We need the coil for one pole of a stepper motor; four in series make a phase. Datum: pole centreline, measured out from the motor axis, and the stack's end faces.

- 6 A; at least 100 ampere-turns; at most 0.11 ohm.
- The pole is 80 mm long. Its insulated sides stand 5.78 mm from the centreline.
- End insulators carry the wire 2.2 mm above each end face, between walls at 27.0 and 37.2 mm out that are 7.5 mm high.
- The next pole stands at 45° with the same coil. A winding needle needs a 4.5 mm lane between the two.
- Both ends leave at one end of the stack, through board holes of 1.3 mm at (35.6, 8.3) and (27.3, -8.3). The board's top is 9.1 mm above the end face.
- 160,000 a year.

At 6 A, 17 turns would just pass 100 ampere-turns; 18 give 108. Enamelled copper of 0.9 mm is laid straight onto the pole by the needle, since a finished coil can't pass the pole's tip.

One turn is about 0.2 m, so the coil has 3.58 m of wire and 0.0172 x 3.58 / 0.636 = 0.097 ohm.

The turns lie in three layers of 7, 5 and 6 at 1 mm pitch. The outermost wire stays within 8.8 mm of the centreline, which leaves 5.0 mm to the next coil at the narrowest place. The wire steps to its next row while crossing one end of the pole, so it runs straight in the slot.

The coil starts at the outer wall and finishes at the inner one, on opposite sides of the pole. Each end rises 9.8 mm above the stack, 0.7 mm past the board, for soldering.

CAD program (FreeCAD, mm):

```python
"""Coil.

X runs out from the motor axis along the pole's centreline. Z = 0 is the middle of the stack, whose end faces lie at z = -40.02 (front) and 40.02 (rear); both leads leave at the rear.
"""

import FreeCAD as App
import Part
from FreeCAD import Vector
from math import copysign, cos, radians, sin, tan

SHEET_T, STATOR_SHEETS = 0.46, 174  # the stack is gauged to its length within half a sheet, whatever the count
STACK_L = STATOR_SHEETS * SHEET_T
SADDLE_H = 2.2
COPPER_D, ENAMEL = 0.9, 0.02
WIRE_D, WIRE_PITCH = COPPER_D + 2 * ENAMEL, 1
START_ROW, LAYER_ENDS = 8.3, (1, 6, 0)
FIRST_ROW, FIRST_LAYER, COIL_CORNER, LEAD_H = 27.3, 6.3, 1.8, 9.8
LAST_LAYER = FIRST_LAYER + (len(LAYER_ENDS) - 1) * WIRE_PITCH
START_LEAD, FINISH_LEAD = (FIRST_ROW + START_ROW * WIRE_PITCH, LAST_LAYER), (FIRST_ROW, -LAST_LAYER)


def coil_corners():
    """The wire's way round the pole on the X axis, from the start lead to the finish lead: (corner, bend radius, step along the pole).

    It moves on by a row in the two front corners of each turn, and out by a layer at the rear. Each lead has a row of its own."""
    def corner(row, layer, side, end, step=0, out=0):
        rise = layer * WIRE_PITCH
        at = (FIRST_ROW + row * WIRE_PITCH, side * (FIRST_LAYER + rise + out * WIRE_PITCH), end * (STACK_L / 2 + SADDLE_H + WIRE_D / 2 + rise))
        return Vector(*at), COIL_CORNER + rise, step * WIRE_PITCH

    lead = STACK_L / 2 + LEAD_H
    corners, row = [(Vector(*START_LEAD, lead), 0, 0)], START_ROW
    for layer, last in enumerate(LAYER_ENDS):
        while row != last:
            after = round(row + copysign(1, last - row))
            half, out = (after - row) / 2, len(LAYER_ENDS) - 1 if row == START_ROW else 0
            corners += [corner(row, layer, 1, -1, half, out), corner(row + half, layer, -1, -1, half)]
            row = after
            corners += [corner(row, layer, -1, 1), corner(row, layer, 1, 1, out=row == last)]
    return corners[:-2] + [(Vector(*FINISH_LEAD, lead), 0, 0)]


corners = coil_corners()
edges = []
at = corners[0][0]
for (here, radius, step), (after, _, _) in zip(corners[1:], corners[2:]):
    shifted = here + Vector(step, 0, 0)
    way_in, way_out = (here - at).normalize(), (after - shifted).normalize()
    start, end = here - way_in * radius, shifted + way_out * radius
    edges.append(Part.LineSegment(at, start).toShape())
    if step:
        bend = Part.BSplineCurve()
        bend.interpolate(Points=[start + way_in * (radius * sin(radians(a))) + way_out * (radius * (1 - cos(radians(a)))) + Vector(step * a / 90, 0, 0)
                                 for a in range(0, 91, 10)], InitialTangent=way_in, FinalTangent=way_out)
    else:
        inward = (way_out - way_in).normalize()
        middle = here + inward * (radius * tan(way_in.getAngle(way_out) / 4))
        bend = Part.Arc(start, middle, end)
    edges.append(bend.toShape())
    at = end
edges.append(Part.LineSegment(at, corners[-1][0]).toShape())
wire = Part.Wire(edges)

profile = Part.Wire([Part.Circle(corners[0][0], Vector(0, 0, 1), WIRE_D / 2).toShape()])
coil = wire.makePipeShell([profile], True, False)

result = coil
Part.show(result)
```
